The two halves of a pool robot are held together at the corners by hand latches, four per robot, 120,000 a year. Measure from the latch's pivot. The upper half has a notch 24.8 mm wide with round seats of 3.3 mm on the pivot's axis, reaching 16.4 mm to each side of the middle. The notch passes through a shelf whose underside is 3 mm below the pivot. A tongue 20.4 mm wide at the notch's inboard end, its top level with the pivot, stops the latch at 100° open. The lower half has a ledge to catch, 14.4 mm below the pivot, with its edge about 3 mm outboard and a finger recess beneath. The ledge dips toward that edge by 1.7 mm in 10, from 14.1 mm below the pivot straight under it to 14.6 mm at the edge. Lifted out full of water, the robot may hang on two latches, 60 N each. The latch must shut without rattle and stay open by itself while the top is put on. Sun and chlorine are constant.

Snapping needs a springy plastic, so this is one moulding in UV-stabilised acetal copolymer with its own 3 mm trunnions, 32 mm over their ends. Plain acetal wouldn't last here: sun makes it chalk and crack, and chlorine attacks it. Chlorine can still harm the copolymer, so age loaded samples of it in chlorinated water and UV light before the mould is made. The plate is 24 mm wide and 1.6 mm thick.

A ramp on the hook springs it 1 mm down under the ledge. Two small ribs on the hook then overlap the ledge by 0.35 mm. The trunnions give way by 0.15 mm in their 3.3 mm seats, so the latch stays sprung by 0.2 mm. An overlap of only 0.2 mm would leave 0.05 mm of spring. That is less than the mouldings vary, and the latch might rattle. The ribs' inboard ends are level with the top of the ramp and slope up from there, or the ledge's edge would catch on them as the latch shuts. Below the hook the plate tucks in by 2.4 mm and ends over the finger recess.

The plate stands 5.6 mm outboard of the pivot, so 60 N bends it at 60 x 5.6 / 10.2 = 33 MPa. Each trunnion takes 30 N about 2.2 mm out, or 25 MPa. Both are well under acetal's yield stress.

For the open position, a tail at each side carries a pip 0.7 mm proud. Swung up, the pips snap under the shelf and hold the latch out of the way.

The model, in CadQuery:

```python
"""Latch, in UV-stabilised acetal copolymer. A ramp springs the hook 1 down, under the tray's edge; behind it, two ribs overlap that edge by 0.35, of which the trunnions' play takes 0.15, and the tray's weight draws it shut."""

import math

import cadquery as cq

LATCH_Z = 70
LATCH_WIDTH = 24
LATCH_BARREL = 6.4
LATCH_DROP = 26
LATCH_WALL, LATCH_BEND, LATCH_TUCK = 1.6, 17.5, 2.4  # below the bend the plate tucks in toward the tray
TRUNNION_D = 3
TRUNNION_END = 16
CATCH_Z = 55.6
LATCH_RIB_Y = 7  # ribs on the hook take up the trunnions' play
DETENT_AT, DETENT_R, DETENT_PROUD = (-4.2, 4.3), 1.7, 0.7  # pips that snap under the shell's shelf and hold the latch open


def polar(r, degrees):
    a = math.radians(degrees)
    return r * math.cos(a), r * math.sin(a)


def section(y):
    """A workplane across the latch at y; it extrudes toward -y."""
    return cq.Workplane("XZ", origin=(0, y, 0))


hook, inner = CATCH_Z - LATCH_Z, LATCH_BARREL - LATCH_WALL
tuck_angle = 2 * math.atan2(LATCH_TUCK, LATCH_DROP - LATCH_BEND)
outside_end = (LATCH_BARREL - LATCH_TUCK, -LATCH_DROP)
inside_end = (
    outside_end[0] - LATCH_WALL * math.cos(tuck_angle),
    outside_end[1] + LATCH_WALL * math.sin(tuck_angle),
)

part = (
    section(LATCH_WIDTH / 2)
    .moveTo(LATCH_BARREL, 0)
    .lineTo(LATCH_BARREL, -LATCH_BEND)
    .tangentArcPoint(outside_end, relative=False)
    .tangentArcPoint(inside_end, relative=False)
    .tangentArcPoint((inner, -LATCH_BEND), relative=False)
    .lineTo(-1.9, hook - 1.55)
    .lineTo(-1.9, hook - 1)
    .lineTo(0.4, hook + 0.25)
    .lineTo(inner, hook - 0.6)
    .lineTo(inner, 0)
    .threePointArc(polar(inner, 40), polar(inner, 80))
    .lineTo(*polar(LATCH_BARREL, 80))
    .threePointArc(polar(LATCH_BARREL, 40), (LATCH_BARREL, 0))
    .close()
    .extrude(LATCH_WIDTH)
    .edges("|Z and >X")
    .fillet(0.6)
)

cheek = (
    section(LATCH_WIDTH / 2)
    .circle(2.8)
    .extrude(1.6)
    .polyline([(-0.7, -2.7), (inner + 0.5, -4.2), (inner + 0.5, 1.5), (4, 4), (1.2, inner + 0.5), (-0.8, 2.6)])
    .close()
    .extrude(1.6)
)
# tails that carry the pips
tail = (
    section(LATCH_WIDTH / 2)
    .moveTo(*DETENT_AT)
    .circle(DETENT_R)
    .extrude(1)
    .polyline([
        (-2, -1.9),
        (1.4, 0),
        (1.4, 5.3),
        (DETENT_AT[0] + 0.1, DETENT_AT[1] + DETENT_R - 0.1),
        (DETENT_AT[0] - 1.35, DETENT_AT[1] - 0.9),
    ])
    .close()
    .extrude(1)
)

rib = [(0.4, 0), (0.4, 0.24), (1.2, 0.47), (inner + 0.1, -0.2), (inner + 0.1, -1)]  # starts level with the ramp's top, so that the tray's edge rides up it
for y in (-LATCH_RIB_Y, LATCH_RIB_Y):
    part = part.union(section(y + 0.5).polyline([(x, hook + z) for x, z in rib]).close().extrude(1))

pip = (
    cq.Workplane("XY", origin=(DETENT_AT[0], LATCH_WIDTH / 2, DETENT_AT[1]))
    .polyline([(0, -0.2), (1.4, -0.2), (1.4, 0), (0.4, DETENT_PROUD), (0, DETENT_PROUD)])
    .close()
    .revolve(360, (0, 0, 0), (0, 1, 0))
)
trunnion = section(TRUNNION_END).circle(TRUNNION_D / 2).extrude(TRUNNION_END - (LATCH_WIDTH / 2 - 1))

for feature in (cheek, tail, pip, trunnion):
    part = part.union(feature).union(feature.mirror("XZ"))

result = part
```
